Under the frame of an indoor quadcopter, 100 of which are built yearly, one piece must carry the flight board above it and locate the battery below. Measured from the centre of the frame's underside, with the rear toward +y, it is held by two 2 mm screws at (±16.5, 0) into bosses 5 mm across; the board rests on two adhesive pads of 11 x 4 mm at y = ±13 on its top face; and the soft 16 g pack, 25 x 38 x 9 mm, lies beneath, centred at y = -2, with a socket 5 mm wide on its rear end. A stretched rubber band presses the pack up with 5.5 N, running at y = ±3.75 from under the pack's long edges out to pegs 20 mm from the centre, and pilots change packs by hand between flights.

The pads need a flat, smooth face, so I print the tray in PLA upside down, with that face on the bed. The floor is 1 mm thick, and a window of 14 x 19 mm between the pads saves weight.

Walls 1.2 mm thick and 6 mm deep surround the pack with 0.4 mm of play. They stop it sliding and leave its lowest 3 mm free to grip. The band slants outward past the walls and would rub on their rims, so a notch 14 mm wide on each side lets it pass and makes room for two fingers. A sill of 1.5 mm remains there to guide the pack. A rear notch of 7.5 mm clears its socket.

The screws pass through lugs 2 mm thick with 2.2 mm holes. The lugs are 5 mm wide, like the bosses, so they stay between the two runs of the band.

The model, in OpenSCAD:

```openscad
// Tray. The board is taped to its flat top, and the pack lies in the box below. The origin is under the frame's centre.

$fn = 96;
eps = 0.01;

LEAD_IN = 0.3;
SCREW_X = 16.5;
BOSS_D = 5;
TRAY_T = 1;
TRAY_WALL = 1.2;
TRAY_DEPTH = 6;
TRAY_PLAY = 0.4;
TRAY_SILL = 1.5;
SIDE_NOTCH = 14;
REAR_NOTCH = 7.5;
TRAY_WINDOW = [14, 19, 2];  // width, length, corner radius
LUG_T = 2;
LUG_HOLE = 2.2;
CELL_W = 25;
CELL_L = 38;
CELL_Y = -2;  // balances the plug and its leads

room_w = CELL_W + 2 * TRAY_PLAY;
room_l = CELL_L + 2 * TRAY_PLAY;
rim = -TRAY_T - TRAY_DEPTH;

module rounded_rectangle(w, l, r) {
    offset(r = r)
        square([w - 2 * r, l - 2 * r], center = true);
}

module body() {
    translate([0, CELL_Y, rim])
        linear_extrude(TRAY_T + TRAY_DEPTH)
            rounded_rectangle(room_w + 2 * TRAY_WALL, room_l + 2 * TRAY_WALL, TRAY_WALL + TRAY_PLAY);
}

// Lugs for the two screws
module lugs() {
    translate([0, 0, -LUG_T])
        linear_extrude(LUG_T)
            difference() {
                hull()
                    for (x = [-SCREW_X, SCREW_X])
                        translate([x, 0]) circle(d = BOSS_D);
                for (x = [-SCREW_X, SCREW_X])
                    translate([x, 0]) circle(d = LUG_HOLE);
            }
}

// Room for the pack, with a lead-in
module room() {
    translate([0, CELL_Y, rim - eps]) {
        linear_extrude(TRAY_DEPTH + eps)
            rounded_rectangle(room_w, room_l, TRAY_PLAY);
        hull()
            for (x = [-1, 1], y = [-1, 1])
                translate([x * (room_w / 2 - TRAY_PLAY), y * (room_l / 2 - TRAY_PLAY), 0])
                    cylinder(h = LEAD_IN + 2 * eps, r1 = TRAY_PLAY + LEAD_IN + eps, r2 = TRAY_PLAY - eps);
    }
}

// Notches at the sides for the band and two fingers, and at the rear for the pack's socket
module notches() {
    translate([0, 0, rim - eps])
        linear_extrude(TRAY_DEPTH - TRAY_SILL + eps) {
            square([2 * SCREW_X, SIDE_NOTCH], center = true);
            translate([-REAR_NOTCH / 2, 0]) square([REAR_NOTCH, room_l]);
        }
}

// A window between the foam pads saves weight
module window() {
    translate([0, 0, -TRAY_T - eps])
        linear_extrude(TRAY_T + 2 * eps)
            rounded_rectangle(TRAY_WINDOW[0], TRAY_WINDOW[1], TRAY_WINDOW[2]);
}

difference() {
    union() {
        body();
        lugs();
    }
    room();
    notches();
    window();
}
```
